M3 × 10 screws with heads of 5.6 mm are blown through a plastic tube, 8 mm outside and 6 mm inside, into a steel nose. This piece connects tube and nose.

Measure from the floor of the nose's hole. The hole is 8 mm H7 and 12 mm deep. It starts at the bottom of a recess 10 mm across, whose mouth is at 21 mm. Beyond the floor the passage goes on at 6.3 mm.

The tube is held by a push-in fitting with an M12 × 1 thread, 6 mm long, bored through so that the tube passes it. The tube drags sideways with up to 10 N at 60 mm. No screw head may meet an edge on its way. The joint to the nose is permanent and must be airtight.

One to a machine, 300 a year.

All its surfaces share one axis, so it is turned from bar, in 303 stainless, which cuts well and resists the wear of passing screws without a coating.

The bore is 6.2 mm: wider than the tube's 6.0 and narrower than the 6.3 beyond, so each step opens in the screw's direction. The tube passes the fitting and butts on the floor of the threaded hole, 9.6 mm deep.

The spigot is 7.96 mm across, which leaves a film for retaining compound in the 8 mm hole. It is 24 mm long, because it has to get through the recess before the body can widen to 15 mm for the M12 thread. A short cone joins the two.

The spigot's wall is only 0.88 mm. The 10 N act 48 mm from the recess's floor and stress it to about 15 MPa, so it holds easily.

The model, in FreeCAD:

```python
"""Inlet."""

import FreeCAD as App
import Part
from FreeCAD import Vector

INLET_BORE = 6.2
INLET_SEAT = 14
INLET_END = 54
INLET_D = 15
TUBE_D = 8
FITTING_THREAD = 12
FITTING_DEPTH = 8


def turned(points):
    """Revolves an outline of radii and heights about z."""
    outline = Part.makePolygon([Vector(r, 0, z) for r, z in points + points[:1]])
    return Part.Face(outline).revolve(Vector(0, 0, 0), Vector(0, 0, 1), 360)


def tap(part, at, m, depth, pitch):
    """Cuts a tapped hole and its deeper core hole down from at."""
    for across, deep in [(m, depth), (m - pitch, depth + 1.6 * pitch)]:
        part = part.cut(Part.makeCylinder(across / 2, deep, at, Vector(0, 0, -1)))
    return part


def make_inlet():
    """Bonded into the nose's hole, whose floor is at z = 14; a push-in fitting in its mouth, at the top, locks the screw tube."""
    spigot, bore, body = TUBE_D / 2 - 0.02, INLET_BORE / 2, INLET_D / 2
    part = turned([(bore, INLET_SEAT), (spigot - 0.3, INLET_SEAT), (spigot, INLET_SEAT + 0.5), (spigot, 38), (body, 41.5), (body, INLET_END), (bore, INLET_END)])
    return tap(part, Vector(0, 0, INLET_END), FITTING_THREAD, FITTING_DEPTH, pitch=1)


result = make_inlet()
Part.show(result)
```
